An aluminium guide tube surrounds the rubber sleeve of an air spring and is fixed to nothing else. This part sits inside the sleeve and pinches it against the guide's waist, so that the guide stays in place with or without air pressure.

- Waist: 111.4 mm bore, with at least 10 mm of straight length.
- Sleeve wall there: 2.4 mm, to be squeezed by 25 to 35%.
- The only way in is through the sleeve's neck, 107.2 mm inside.
- A fixed dome inside, 92 mm across at this level, must pass through it at assembly.
- Compressed air at up to 25 bar all round, possibly damp, from -40 to 80 °C.
- Out of reach after assembly.
- Yearly need: 30,000.

The part has to be smaller than the neck on its way in and larger than it in service. A split spring ring could do that, but its gap would leave the rubber loose in one place. I use a closed ring that goes in at 106 mm outside and is expanded to 108 mm. That stretches it by 1.9%, easy for mild steel S235.

At 108 mm it leaves (111.4 - 108) / 2 = 1.7 mm for the 2.4 mm sleeve, a squeeze of 29%.

The wall is 2 mm, so the bore is 104 mm and the dome passes freely. The width of 8 mm fits in the waist's straight part.

It is parted from tube, its edges are chamfered by 0.3 mm to spare the rubber, and it is zinc-plated, since nobody can look at it again.

CAD program (FreeCAD, mm):

```python
"""Locking ring."""

import FreeCAD as App
import Part
from FreeCAD import Vector

HOSE_R = 56
PLY = 2.4
RING_T = 2
SQUEEZE = 0.7
WAIST_R = HOSE_R - 0.3
LOCK_RING_R = WAIST_R - PLY + SQUEEZE
LOCK_RING_W = 8

r = LOCK_RING_R
width = LOCK_RING_W

ring = Part.makeCylinder(r, width).cut(Part.makeCylinder(r - RING_T, width))
rims = [e for e in ring.Edges if isinstance(e.Curve, Part.Circle)]
ring = ring.makeChamfer(0.3, rims)

result = ring
Part.show(result)
```
